Design the left flank of a toy truck's body: a door, a sill below it, and the arches that lead up to both fenders. Coordinates start on the floor midway between the axles, with x to the right, y forward and z up, so this part lies at negative x.

The deck above has its waist edge at x = -57, z = 116. Two of its posts end at z = 116, at x = -49.6, y = -56 and 54, with 2.1 mm pilot holes. The fenders begin at y = -75 and y = 71, where their tops are at z = 131 and z = 124.5 and their outer edges at x = -83.6 and x = -82. The wheels are 84 mm across, centred at y = ±103, z = 42, from x = -52 outward, and rise up to 15 mm. Chassis gussets stand at y = ±32.6, out to x = -55.3 at z = 113 and x = -55 at z = 88.

Children pick the truck up by its flanks and may squeeze with 50 N. We build 30,000 trucks a year.

A thin flank this long would buckle under a hand, so the chassis has to help. The door's inner face lies about 0.5 mm outside the gussets near their tops and 1.7 mm at z = 88. A squeeze on the sill swings the door about its top flange, closes the lower gap and then goes into the chassis rather than into the screws.

The pod is one ABS moulding with 1.5 mm walls, coloured through so that scratches don't show another colour. It opens downward: the door leans outward by about 2° toward its foot, so it leaves the mould along z.

The sill stands out to about x = -78 at z = 86, and from its ends the arches climb to the fenders. The lower edge follows the same line and keeps clear of both wheels. At the top a narrow flange lies under the deck's edge. It grows two tabs that reach under the posts, and each takes one screw from below, where it can't be seen.

CAD program (CadQuery, mm):

```python
"""Left side pod."""

import math
import cadquery as cq

WALL = 1.5
CLEAR_D = 2.9
DECK_Z = 131
WAIST_X = 57
SILL_Z = 116
REAR_ARCH, FRONT_ARCH = (-75, DECK_Z), (71, 124.5)
POD_SILL = (-42, 38, 86)  # from y, to y, z
POD_PLAN = [(0, -95), (86.5, -95), (77.4, -42, 10), (77.4, 38, 10), (82.6, 63, 10), (80.6, 95), (0, 95)]
POD_SCREWS = (-56, 54)
POD_SCREW_X = 49.6


def tan(degrees):
    return math.tan(math.radians(degrees))


def handed(corners, hand):
    return [(hand * c[0], *c[1:]) for c in corners]


def inset(corners, by):
    """The outline moved inward by one distance."""
    count = len(corners)
    points = [cq.Vector(c[0], c[1]) for c in corners]
    turn = math.copysign(1, sum(points[k - 1].cross(points[k]).z for k in range(count)))
    ways = [(points[(k + 1) % count] - points[k]).normalized() for k in range(count)]
    moved = []
    for k, corner in enumerate(corners):
        bend = turn * ways[k - 1].cross(ways[k]).z
        point = points[k] + (ways[k] - ways[k - 1]) * (by / bend)
        radius = corner[2] if len(corner) > 2 else 0
        moved.append((point.x, point.y, radius and max(radius - math.copysign(1, bend) * by, 0.3)))
    return moved


def sketch(corners, plane="XY", offset=0):
    """A closed outline through corners (u, v) or (u, v, radius)."""
    points, stops = [cq.Vector(c[0], c[1]) for c in corners], []
    for k, (corner, point) in enumerate(zip(corners, points)):
        if len(corner) > 2 and corner[2]:
            back, on = (points[k - 1] - point).normalized(), (points[(k + 1) % len(points)] - point).normalized()
            half = back.getAngle(on) / 2
            leg, sag = corner[2] / math.tan(half), corner[2] / math.sin(half) - corner[2]
            stops.append((point + back * leg, point + (back + on).normalized() * sag, point + on * leg))
        else:
            stops.append((point,))
    outline = cq.Workplane(plane).workplane(offset=offset).moveTo(stops[0][0].x, stops[0][0].y)
    for k, stop in enumerate(stops):
        if k:
            outline = outline.lineTo(stop[0].x, stop[0].y)
        if len(stop) == 3:
            outline = outline.threePointArc((stop[1].x, stop[1].y), (stop[2].x, stop[2].y))
    return outline.close()


def prism(corners, start, end, plane="XY"):
    return sketch(corners, plane, start).extrude(end - start)


def pad(corners, start, end, draft, true_at):
    """A drafted extrusion that narrows from start to end; the outline holds at true_at."""
    wires = [sketch(inset(corners, (level - true_at) * tan(draft)), "XY", level).val() for level in (start, end)]
    return cq.Workplane(obj=cq.Solid.makeLoft(wires, True))


def below(profile, bottom=40):
    return [*profile, (profile[-1][0], bottom), (profile[0][0], bottom)]


def above(profile, top=220):
    return below(profile, top)


POD_TOP = [(REAR_ARCH[0] - 11, REAR_ARCH[1] + 15), (POD_SILL[0], POD_SILL[2], 6), (POD_SILL[1], POD_SILL[2], 6),
           (FRONT_ARCH[0] + 12, FRONT_ARCH[1] + 14)]
POD_BOUNDS = [(REAR_ARCH[0] - 1.2, 160), (REAR_ARCH[0] + 0.8, 121), (POD_SILL[0] - 3, POD_SILL[2] - 5, 8), (POD_SILL[1] + 3, POD_SILL[2] - 5, 8),
              (FRONT_ARCH[0] - 0.7, SILL_Z), (FRONT_ARCH[0] + 1.6, 160)]


def pod_body(t, side):
    """The skin of a door with its sill and both wheel arches, set in by t."""
    pod = pad(handed(inset(POD_PLAN, t), side), 70 - t, 150, 1, true_at=105)
    pod = pod.intersect(prism(inset(below(POD_TOP), t), -100, 100, "YZ"))
    if not t:
        tops = pod.faces().filter(lambda f: f.normalAt().z > 0.5)
        pod = tops.edges().filter(lambda e: side * e.Center().x > 70).fillet(1.2)
    door = [(10, 72), (WAIST_X + 1.8, 72), (WAIST_X + 0.2, SILL_Z), (10, SILL_Z)]
    return pod.union(prism(handed(inset(door, t), side), -80, 84, "XZ"))


side = -1

# The wall between a skin and the same skin set in by one wall
pod = pod_body(0, side).cut(pod_body(WALL, side))
pod = pod.intersect(prism(POD_BOUNDS, -100, 100, "YZ"))

waist = [(-5, SILL_Z), (WAIST_X + 0.7, SILL_Z), (WAIST_X + 0.7, 170), (-5, 170)]
pod = pod.cut(prism(handed(waist, side), -100, 100, "XZ"))

edge = WAIST_X - 2.6
tabs = [c for y in POD_SCREWS for c in ((edge, y - 6), (POD_SCREW_X - 4, y - 4, 2), (POD_SCREW_X - 4, y + 4, 2), (edge, y + 6))]
pod = pod.cut(prism(handed([(-5, -100), (edge, -100), *tabs, (edge, 100), (-5, 100)], side), 60, 125))

bores = (
    cq.Workplane("XY", origin=(0, 0, SILL_Z - 3))
    .pushPoints([(side * POD_SCREW_X, y) for y in POD_SCREWS])
    .circle(CLEAR_D / 2)
    .extrude(4)
)

result = pod.cut(bores)
```
